On a robot's trailing swing arm, two of these pieces stand one on each side of the arm's 30 mm tube and hold the lower eye of the spring strut, which is 29.5 mm wide. From the strut's M8 bolt, the tube's middle line runs level 50 mm below, then climbs forward at 30°. The two straight runs would meet 16 mm ahead; a bend of 90 mm radius joins them, from 8 mm behind the bolt to 37 mm ahead. The pieces also hold an M8 tie-down bolt for transport, 32 mm ahead of the strut bolt and 75 mm below it. The strut pushes with up to 690 N, 17° from the vertical. Its 40 mm spring seat begins 38 mm above the bolt. The arm works in slush and salt, and 80 pieces are needed a year.

One flat plate can reach from above the tube to below it, so both bolts share a piece and the two plates clasp the tube. It is laser cut from 3 mm S235, tumbled, welded to the tube's flanks and coated with the arm.

Each plate takes half the strut's force: 345 N on 8 × 3 mm is only 14 MPa in the hole. What matters more is a long seam on a thin tube, so the plate is 129 mm long and tapers off forward, where the tube climbs.

The top edge stands 15 mm above the strut bolt, well short of the spring seat. Both holes are 8.4 mm, to pass M8 after coating. All the corners are rounded, from 4 to 20 mm.

CAD program (OpenSCAD, mm):

```openscad
// Arm gusset.

$fn = 96;

PLATE = 3;
STRUT_HOLE = 8.2;
STRUT_LOW = [158, 185];
TIE_DOWN = [190, 110];
GUSSET = [[122, 138, 6], [142, 200, 12], [180, 200, 20], [256, 184, 4], [214, 142, 10], [208, 94, 14], [176, 94, 14]];

function xy(c) = [c[0], c[1]];
function unit(v) = v / norm(v);

// Points of the arc that rounds corner c, between its neighbours p and n.
function arc(p, c, n, r) =
    let (
        a = unit(p - c),
        b = unit(n - c),
        half = acos(a * b) / 2,
        centre = c + unit(a + b) * r / sin(half),
        start = c + a * r / tan(half) - centre,
        from = atan2(start[1], start[0]),
        turn = sign(cross(b, a)) * (180 - 2 * half),
        steps = ceil($fn * abs(turn) / 360)
    )
    [for (i = [0:steps]) centre + r * [cos(from + turn * i / steps), sin(from + turn * i / steps)]];

// A polygon; the third number at a corner is its radius.
module outline(corners) {
    count = len(corners);
    polygon([
        for (i = [0:count - 1])
            each arc(
                xy(corners[(i + count - 1) % count]),
                xy(corners[i]),
                xy(corners[(i + 1) % count]),
                corners[i][2]
            )
    ]);
}

module holes(places, d) {
    for (p = places)
        translate(p)
            circle(d = d);
}

// Drawn in the robot's side view, with the origin at STRUT_LOW.
translate([-STRUT_LOW[0], -STRUT_LOW[1], -PLATE / 2])
    linear_extrude(PLATE)
        difference() {
            outline(GUSSET);
            holes([STRUT_LOW, TIE_DOWN], STRUT_HOLE + 0.2);
        }
```
